Close a robotic mower's sealed box and carry its controls. Origin: ground under the axle's middle; nose −y, z up; mm.

- Tub rim, z 132: 240 × 434, R45, centred at y −105, with seal. Screws Ø3.9: (±130.5; −262, −192, −104, −56, 56), (±50, −332.5), (±45, 122.5).
- Shell: M6 rubber mounts on z 150 at (±92, −200), (±92, 55). Its shelves (top z 135.4, inner edge x ±136, y −162) lift the 80 N mower. Its Ø19.2 bosses at (±25, −287), underside z 153, must stop after 8.8.
- Height cam: Ø20 stem, z 174 to 186, 20 × 2 O-ring, (0, −160); Ø5 detent ball 22 ahead.
- Stop pin: Ø10 bushes, z 165 to 201, (0, −14); switch screws x ±19, z 156.
- Display board: (0, −78), z 167.3, screws ±36, ±26. Pane 72 × 26, y −91. Four keys, y −65, pitch 18.
- Rain pins Ø3: (±4.5, 26). Vent: (−95, −100).

Hosed, sunlit. 20,000 yearly.

One moulding does all this, since every joint would be another leak. ASA stands the sun, and a straight-pull mould, parted at the sealing flange, forms it with 3.6 mm walls.

The flange lies flat on the tub, and a lip enters the tub by 4 mm to centre it. Each screw ear has two gussets against the seal's push.

The deck at z 150 carries the mounts; a console rises to z 184. Its panel is sunk 3.5 mm and open at the front, so water runs off. The stop pin's chimney stands 17 mm above the console, out of standing water.

Two catches, 28 mm wide, reach over the shell's shelves by 7.5 mm with 1.8 mm of play, so they carry only when the mower is lifted. Two drained rings on the deck stop the shell's bosses after 8.8 mm.

The cam's bore has a 20° lead-in, so that the O-ring isn't cut on entry. The sprue sits under the dial, where its drilled-off mark is hidden.

CAD program (build123d, mm):

```python
"""Lid."""

import math
from build123d import *

CUTTER_Y = -160  # dial, height cam and cutter share this axis
DIAL_TURN, DIAL_STEPS = 288, 5  # from the lowest cut to the highest; detent positions
BUMP_TILT = 22  # the shell's rubber mounts bend this far fore and aft
STOP_Y = -14
DRAFT = 0.6
SPRUE_DRILL = 6
LID_SPRUE = (0, CUTTER_Y + 24)
BOSS_R = 4.0
CLEAR_R = 2.2
SMALL_PILOT_R = 1.2
SMALL_BOSS_R = 3.2
INSERT_HOLE, INSERT_BOSS = {4: 2.8, 5: 3.2, 6: 4}, {4: 6, 5: 6.2, 6: 7.5}  # radii for heat-set inserts, by their thread
SEAM_Z = 136
SEAM_GAP = 0.6
SIDE_SHELF = (142, -162, SEAM_Z, 0)
CATCH_W = 28
CATCH_PLAY = 1.8
SIDE_CATCH_X = 143.5
POSTS = [(92, -200), (92, 55)]
MOUNT_H = 25
MOUNT_INSERT = 12.7
STUD_BALL_Z = 11
BUMP = (MOUNT_H / 2 + STUD_BALL_Z) * math.sin(math.radians(BUMP_TILT))
MAGNET_X = 25
MAGNET_BOSS_R = 9.6
TUB_W = 240
TUB_FRONT = -322
TUB_REAR = 112
TUB_CORNER = 45
TUB_WALL = 4
TUB_L, TUB_Y = TUB_REAR - TUB_FRONT, (TUB_REAR + TUB_FRONT) / 2
RIM_Z = 132
FLANGE = 7
EAR_OUT = 10.5
LID_SCREWS = [(TUB_W / 2 + EAR_OUT, y) for y in (-262, -192, -104, -56, 56)] + [(50, TUB_FRONT - EAR_OUT), (45, TUB_REAR + EAR_OUT)]
BOARD_T = 1.6
SENSOR_AT = (0, -287, 128)
DISPLAY_AT = (0, -78, 165.7)
DISPLAY_HOLES = [(36, -26), (-36, -26), (36, 26), (-36, 26)]
LID_WALL, DECK_Z, CONSOLE_Z, PANEL_Z = 3.6, 150, 184, 180.5
CONSOLE, CONSOLE_Y = (142, 286, 30), -86
PANEL_W, PANEL_REAR, CONSOLE_SEAM_Y = 96, -46, 13
SCALE_R, SCALE_Z = 42, PANEL_Z + 0.8  # the raised disc under the dial
FILM = (84, 62)
FILM_Y = -84
DISPLAY_Y, PANE, KEY_Y, KEY_PITCH, KEY_R = -91, (72, 26, 1), -65, 18, 7
DIAL_R = 33
DIAL_SEAT_Z = 186
DETENT_R, DETENT_FLOOR, DETENT_TOWER_R, NOTCH_APEX, NOTCH_ANGLE, BALL_R = 22, 176, 4.6, 190.6, 100, 2.5
BALL_Z = NOTCH_APEX - BALL_R / math.sin(math.radians(NOTCH_ANGLE / 2))
STOP = [(187, (39, -41), (36, -12), (33, 13)), (208, (23, -40.3), (29, -9), (30, 10)), (221, (18, -39.8), (22, -9), (25, 6))]
STOP_GUIDE_Z = (165, 201)
STOP_SWITCH_Z = 156
STOP_SWITCH_X = 19
STOP_BUSH = (6, 10, 6)
STOP_LEDGE_Z = STOP_GUIDE_Z[1] - STOP_BUSH[2] - 3.5
RAIN_X, RAIN_Y = 4.5, 26
VENT_AT = (-95, -100)
CAM_TOP = 173.7
STEM_R = 10
ELECTRODE = dict(r=1.5, head_r=3, head=1.2, length=12)


def tan(degrees):
    return math.tan(math.radians(degrees))


def paired(points):
    """Each point, and its twin on the other side."""
    return [(side * p[0], *p[1:]) for p in points for side in (1, -1)]


def profile(*points):
    """A half section (radius, z), to be revolved about z."""
    return Face(Wire.make_polygon([(r, 0, z) for r, z in points]))


def rounded(width, length, radius, z=0, at=(0, 0)):
    face = Face.make_rect(width, length, Plane((*at, z)))
    return face.fillet_2d(radius, face.vertices())


def peg(radius, z0, z1, draft=DRAFT):
    """A boss or a cored hole: radius at z0, narrowing towards z1."""
    return Solid.revolve(profile((0, z0), (radius, z0), (radius - abs(z1 - z0) * tan(draft), z1), (0, z1)), 360, Axis.Z)


def pilot(radius, z0, z1):
    """The cored hole for a thread-forming screw, with a lead-in at z0."""
    lead = math.copysign(0.5, z1 - z0)
    return Solid.revolve(profile((0, z0), (radius + 0.5, z0), (radius, z0 + lead), (radius - abs(z1 - z0) * tan(DRAFT), z1), (0, z1)), 360, Axis.Z)


def slab(width, length, radius, z0, z1, draft=DRAFT, at=(0, 0)):
    """A rounded block: its size at z0, narrowing towards z1."""
    less = abs(z1 - z0) * tan(draft)
    return Solid.make_loft([rounded(width, length, radius, z0, at).outer_wire(), rounded(width - 2 * less, length - 2 * less, max(radius - less, 0.3), z1, at).outer_wire()], ruled=True)


def rib(x0, x1, thick, z0, z1, tip=None, draft=DRAFT):
    """A rib along x that stands on z0; its top runs from x0 to tip, if that is given."""
    less = abs(z1 - z0) * tan(draft)
    box = lambda a, b, half, z: Wire.make_polygon([(a, -half, z), (b, -half, z), (b, half, z), (a, half, z)])
    return Solid.make_loft([box(x0, x1, thick / 2, z0), box(x0 + less, x1 - less if tip is None else tip, thick / 2 - less, z1)], ruled=True)


def sprue_dimple(at, z, way):
    """What the drill's point leaves where the sprue stood."""
    return Pos(*at) * Solid.revolve(profile((0, z), (SPRUE_DRILL / 2, z), (0, z + way * SPRUE_DRILL / 2 / tan(59))), 360, Axis.Z)


CUTTER = Pos(0, CUTTER_Y)


def tub_plan(out, z0, z1, draft):
    return slab(TUB_W + 2 * out, TUB_L + 2 * out, TUB_CORNER + out, z0, z1, draft, (0, TUB_Y))


def on_board(at, points):
    return [(at[0] + x, at[1] + y) for x, y in points]


def ears():
    """The places of the lid's screws; x points at the tub's wall."""
    return [Pos(x, y) * Rot(0, 0, (180 if x > 0 else 0) if abs(x) > TUB_W / 2 else math.copysign(90, -y)) for x, y in paired(LID_SCREWS)]


def lid_form(wall):
    """Deck and console with the sunk panel, which drains over its front edge; with wall, the room under them."""
    width, length, corner = CONSOLE
    with BuildPart() as form:
        add(tub_plan(-2.4 - wall, RIM_Z + LID_WALL, DECK_Z - wall, 15))
        add(slab(width - 2 * wall, length - 2 * wall, corner - wall, DECK_Z - wall, CONSOLE_Z - wall, 5, (0, CONSOLE_Y)))
        add(slab(PANEL_W + wall, 220 + wall, 14 + wall / 2, CONSOLE_Z - wall, PANEL_Z - wall, 45, (0, PANEL_REAR - 110)), mode=Mode.SUBTRACT)
    return form.part


def side_catch():
    """A plate on a step and two gussets, over the skirt's shelf; x runs outward from the mower's middle."""
    edge, low = TUB_W / 2 + FLANGE, SIDE_SHELF[2] - SEAM_GAP + CATCH_PLAY
    with BuildPart() as catch:
        loft([Face.make_rect(3.2, CATCH_W, Plane((edge - 1.6 + out, 0, z))) for z, out in ((RIM_Z, 0), (low, 0.15))], ruled=True)
        add(rib(edge - 3.05, SIDE_CATCH_X, CATCH_W, low, low + LID_WALL, draft=1))
        with GridLocations(0, CATCH_W - 8, 1, 2):
            add([rib(edge - 15, edge - 1, 2.4, RIM_Z + 1, low + 2), rib(edge - 17, SIDE_CATCH_X - 1, 2.2, low + 1, DECK_Z - 0.5, tip=edge - 12)])
    return catch.part


under_panel, under_console = PANEL_Z - LID_WALL, CONSOLE_Z - LID_WALL
guide_low, guide_top = STOP_GUIDE_Z
with BuildPart() as lid:
    add([tub_plan(FLANGE, RIM_Z, RIM_Z + LID_WALL, 1.5), lid_form(0)])
    with Locations(*ears()):  # each on two gussets, against the gasket's push
        add(slab(16, 16, 4, RIM_Z, RIM_Z + LID_WALL, DRAFT, (7 - BOSS_R, 0)))
        with Locations(*[Pos(0, y) * Rot(0, 0, 180) for y in (6, -6)]):
            add(rib(-20, 3, 2.2, RIM_Z + 1, RIM_Z + 13, tip=-13))
    with Locations((0, SIDE_SHELF[1])), PolarLocations(0, 2):
        add(side_catch())
    add(tub_plan(-TUB_WALL - 0.3, RIM_Z, RIM_Z - 4, 5))  # the lip that enters the tub
    add([lid_form(LID_WALL), tub_plan(-2.4 - LID_WALL + 0.2, RIM_Z - 4, RIM_Z + LID_WALL, 1.6)], mode=Mode.SUBTRACT)
    with Locations(CUTTER):
        add(peg(SCALE_R + 0.3, PANEL_Z - 1, SCALE_Z, 10))
        # Bearing of the height cam, and the tower of the dial's detent
        add([peg(14, PANEL_Z - 1, DIAL_SEAT_Z), peg(14, under_panel + 1, CAM_TOP + 0.3)])
        with Locations((0, -DETENT_R)):
            add([peg(DETENT_TOWER_R + 0.05, PANEL_Z - 1, BALL_Z + 0.4), peg(DETENT_TOWER_R, under_panel + 1, DETENT_FLOOR - 2)])
    # Chimney, guide ribs and switch bosses under the stop button
    with Locations((0, STOP_Y)):
        add([peg(7.9, CONSOLE_Z - 1, guide_top), peg(7.7, under_console + 1, guide_low), rib(-STOP_SWITCH_X, STOP_SWITCH_X, 2.2, under_console + 1, guide_low + 2)])
        with GridLocations(2 * STOP_SWITCH_X, 0, 2, 1):
            add(peg(SMALL_BOSS_R + 0.2, under_console + 1, STOP_SWITCH_Z))
    with Locations(*[Pos(x, STOP[0][1][1] + 4.4) * Rot(0, 0, 90) for x in (-20, 20)]):
        add(rib(0, 9, 2, CONSOLE_Z - 1, CONSOLE_Z + 11))
    # Bosses of the display board, rain electrodes and shell mounts, and the drained rings that end the shell's travel each way
    with Locations(*on_board(DISPLAY_AT, DISPLAY_HOLES)):
        add(peg(SMALL_BOSS_R, under_panel + 1, DISPLAY_AT[2] + BOARD_T))
    with Locations(*paired([(RAIN_X, RAIN_Y)])):
        add(peg(3.4, under_console + 1, under_console - 4))
    with Locations(*paired(POSTS)):
        add(peg(INSERT_BOSS[6], DECK_Z - 1, DECK_Z - MOUNT_INSERT - 4))
    with Locations(*paired([(MAGNET_X, SENSOR_AT[1])])):
        room = MAGNET_BOSS_R + BUMP + 0.05
        add(peg(room + 2.8, DECK_Z - 1, DECK_Z + 8).cut(peg(room, DECK_Z + 8, DECK_Z - 1), Rot(0, 0, 45) * rib(-25, 25, 3, DECK_Z + 8, DECK_Z - 1)))
    # Holes and recesses
    add(sprue_dimple(LID_SPRUE, SCALE_Z, -1), mode=Mode.SUBTRACT)
    with Locations(*paired(LID_SCREWS)):
        add(peg(CLEAR_R + 0.2, RIM_Z + LID_WALL, RIM_Z), mode=Mode.SUBTRACT)
    with Locations(CUTTER):
        add([peg(STEM_R + 0.25, CAM_TOP, DIAL_SEAT_Z), peg(STEM_R + 1.65, CAM_TOP, CAM_TOP + 2.7, 0)], mode=Mode.SUBTRACT)  # with the seat of a 20 x 2 O-ring
        add(peg(STEM_R + 2.15, CAM_TOP, CAM_TOP + 2, 20), mode=Mode.SUBTRACT)  # the ring's lead-in
        with PolarLocations(0, 2 * DIAL_STEPS - 1, -90, DIAL_TURN, endpoint=True):
            add(rib(DIAL_R + 1.5, DIAL_R + 6, 2, SCALE_Z, SCALE_Z - 0.5, draft=10), mode=Mode.SUBTRACT)  # ticks, 5 mm of height apart
        with Locations((0, -DETENT_R)):
            add(peg(BALL_R + 0.2, BALL_Z + 0.4, DETENT_FLOOR), mode=Mode.SUBTRACT)
    with Locations((0, STOP_Y)):
        seat, low, high = STOP_BUSH[1] / 2 - 0.02, guide_low + STOP_BUSH[2], guide_top - STOP_BUSH[2]  # under the upper bush lies a 6 x 1.5 O-ring
        bore = profile((0, guide_low), (seat + 0.4, guide_low), (seat, guide_low + 0.4), (seat, low), (4.5, low), (4.25, STOP_LEDGE_Z), (3.3, STOP_LEDGE_Z), (3.3, high - 2), (4.25, high - 2), (4.25, high),
                       (seat, high), (seat, guide_top - 0.4), (seat + 0.4, guide_top), (0, guide_top))
        add(Solid.revolve(bore, 360, Axis.Z), mode=Mode.SUBTRACT)
        with GridLocations(2 * STOP_SWITCH_X, 0, 2, 1):
            add(pilot(SMALL_PILOT_R, STOP_SWITCH_Z, under_console - 3), mode=Mode.SUBTRACT)
    # The seam behind the stop button, and the groove round the keypad
    add(Pos(0, CONSOLE_SEAM_Y) * rib(-CONSOLE[0] / 2, CONSOLE[0] / 2, 1.2, CONSOLE_Z, CONSOLE_Z - 0.5, draft=10), mode=Mode.SUBTRACT)
    add(slab(FILM[0] + 3.2, FILM[1] + 3.2, 9.6, PANEL_Z, PANEL_Z - 0.5, 10, (0, FILM_Y)).cut(slab(FILM[0] + 0.8, FILM[1] + 0.8, 8.4, PANEL_Z, PANEL_Z - 0.5, -10, (0, FILM_Y))), mode=Mode.SUBTRACT)
    with Locations(*on_board(DISPLAY_AT, DISPLAY_HOLES)):
        add(pilot(SMALL_PILOT_R, DISPLAY_AT[2] + BOARD_T, under_panel - 0.3), mode=Mode.SUBTRACT)
    add([slab(PANE[0] + 0.6, PANE[1] + 0.6, 3, PANEL_Z, PANEL_Z - PANE[2], 3, (0, DISPLAY_Y)), slab(54, 21, 1.5, PANEL_Z, under_panel, 2, (0, DISPLAY_Y))], mode=Mode.SUBTRACT)
    with Locations((0, KEY_Y)), GridLocations(KEY_PITCH, 0, 4, 1):
        add(peg(KEY_R, PANEL_Z, under_panel, 2), mode=Mode.SUBTRACT)
    with Locations(*paired([(RAIN_X, RAIN_Y)])):
        add([peg(ELECTRODE["r"] + 0.08, CONSOLE_Z, under_console - 4, 0), peg(ELECTRODE["r"] + 0.4, CONSOLE_Z, CONSOLE_Z - 0.5, 45)], mode=Mode.SUBTRACT)
    with Locations(*paired(POSTS)):
        add(peg(INSERT_HOLE[6], DECK_Z, DECK_Z - MOUNT_INSERT - 1, 0), mode=Mode.SUBTRACT)
    with Locations(VENT_AT):
        add(peg(2, DECK_Z, DECK_Z - LID_WALL), mode=Mode.SUBTRACT)

result = lid.part
```
